We need a support under the fixed contact of a breaker pole. The contact sits on the upper leg of a looped copper strap, which would bend under the blow each time the contacts snap shut. The contact spring holds 8 N; the life is 10,000 operations.

Datum: pole's centre line on the case's back, y to the line end, z forward.
- Strap, 10 wide: lower leg's top at z 6, upper leg's underside at z 12, ending at y 42.5. The loop's riser has its inner face at y 49, with a radius of 2 at the foot.
- Contact: y 33.5 to 40.5.
- Arc chute: its two side sheets, at x ±7.4 to ±8.2, need a footing at z 12.
- Fibre barrier astride the strap: ends at y 31.6.
- Chamber: 17.1 wide at this depth.

Fault current must go round the loop, not across it. The arc burns just above. 12,000 a year.

A plain block fills the loop, so the closing blow passes through the lower leg into the case's floor instead of bending the upper leg.

It must insulate. A metal block would join the two legs, and the current would skip the loop that helps to throw the contact arm open. GPO-3, a glass polyester laminate, is stiff, insulates and does not melt beside the arc.

The block is 6 high to fill the space between the legs. It runs from y 32, just clear of the barrier, to y 47, where the riser's inner radius begins; any longer and it would ride up on that radius. This supports the whole length of the contact.

At 16.5 wide it stands 3.25 out on each side of the strap. Those ends carry the chute's side sheets, and 0.3 remains to each chamber wall.

With no holes or steps, it only needs sawing to 15 long from strip, with no tool to pay for.

The part in OpenSCAD (millimetres):

```openscad
// Anvil. Fills the line strap's loop under the fixed contact, and passes the closing blow to the floor of the case. The arc chute stands on its ends.
// Here y 0 is the block's end beside the fibre barrier, at y 32 from the brief's datum; x and z are as in the brief.

$fn = 96;

CASE_FLOOR = 4;
STRAP_T = 2;
STRAP_Z = 12;
ANVIL_W = 16.5;
ANVIL_Y = [32, 47];

module anvil() {
    z0 = CASE_FLOOR + STRAP_T;
    translate([-ANVIL_W / 2, 0, z0])
        cube([ANVIL_W, ANVIL_Y[1] - ANVIL_Y[0], STRAP_Z - z0]);
}

anvil();
```
